A 70 g battery is strapped down on a quadcopter's flat top plate and must not slide when the craft stops at up to 50 g, a force of 34 N. This piece lies between the two and is stuck to the plate. Measured from the plate's centre, round screw heads 3.5 mm across and 1.3 mm high stand at (±12.75, ±12.75) and (±9.7, ±19.1) mm, and the battery must not rest on them. Two vents, slots 2.6 mm wide and 20 mm long, run fore and aft through the plate, centred at (±11.5, 0) mm; they belong beside the piece and must stay open. Dry indoor use; 300 a year.

Friction and a little give are wanted, so the pad is rubber. Chloroprene wears well, and a simple two-plate mould forms the tread, which a pad cut from plain sheet would lack.

It is 3 mm thick, so the battery sits 1.7 mm above the screw heads before the strap squeezes it. The raised part is 18 mm wide and 30.6 mm long. With straight sides the foot would clear the nearer four heads by 1.1 mm. Its ends taper to 16 mm, which makes that about 1.8 mm, so a pad stuck on a little askew still stays off them.

A rim 0.9 mm wide and 1 mm thick runs round the foot. It adds area for the adhesive and is too thin to peel easily.

The vents set the pad's width. They start at 10.2 mm from the middle. A raised part 22.6 mm wide would reach 12.2 mm with its rim, so along their middle it would cover 2 mm of their 2.6 mm width, and the rim there would have no plate to stick to. With the raised part at 18 mm, the foot is 19.8 mm wide and clears each vent by 0.3 mm.

Slanting grooves, 0.8 mm wide and 1 mm deep, cross the top. They give the rubber edges that bite fore and aft as well as sideways, and leave 2 mm of solid rubber below.

The part in OpenSCAD (millimetres):

```openscad
// Battery pad.

$fn = 96;
eps = 0.01;

pad_t = 3;
pad_rim = [0.9, 1];  // width and thickness
pad_half = [9, 15.3];  // with the rim, it stays between the plate's vents
pad_taper = [8, 7];  // half width of its ends, and the y where it starts to narrow
pad_r = 2;
tread_x = -2.5;
tread_pitch = 8.6;
tread_y = 14.2;
tread_w = 0.8;
tread_deep = 1;

module outline(grow = 0) {
    x = pad_half[0];
    y = pad_half[1];
    end = pad_taper[0];
    start = pad_taper[1];
    half = [[end, y], [x, start], [x, -start], [end, -y]];
    offset(r = pad_r + grow)
        offset(delta = -pad_r)
            polygon(concat(
                [for (p = half) [-p[0], p[1]]],
                [for (i = [3:-1:0]) half[i]]
            ));
}

module treads() {
    slant = atan2(2 * tread_y, tread_pitch);
    for (k = [-2:1], turn = [slant, -slant])
        translate([tread_x + (k + 0.5) * tread_pitch, 0])
            rotate(turn)
                square([4 * pad_half[1], tread_w], center = true);
}

difference() {
    union() {
        linear_extrude(pad_t) outline();
        linear_extrude(pad_rim[1]) outline(pad_rim[0]);
    }
    translate([0, 0, pad_t - tread_deep])
        linear_extrude(tread_deep + eps) treads();
}
```
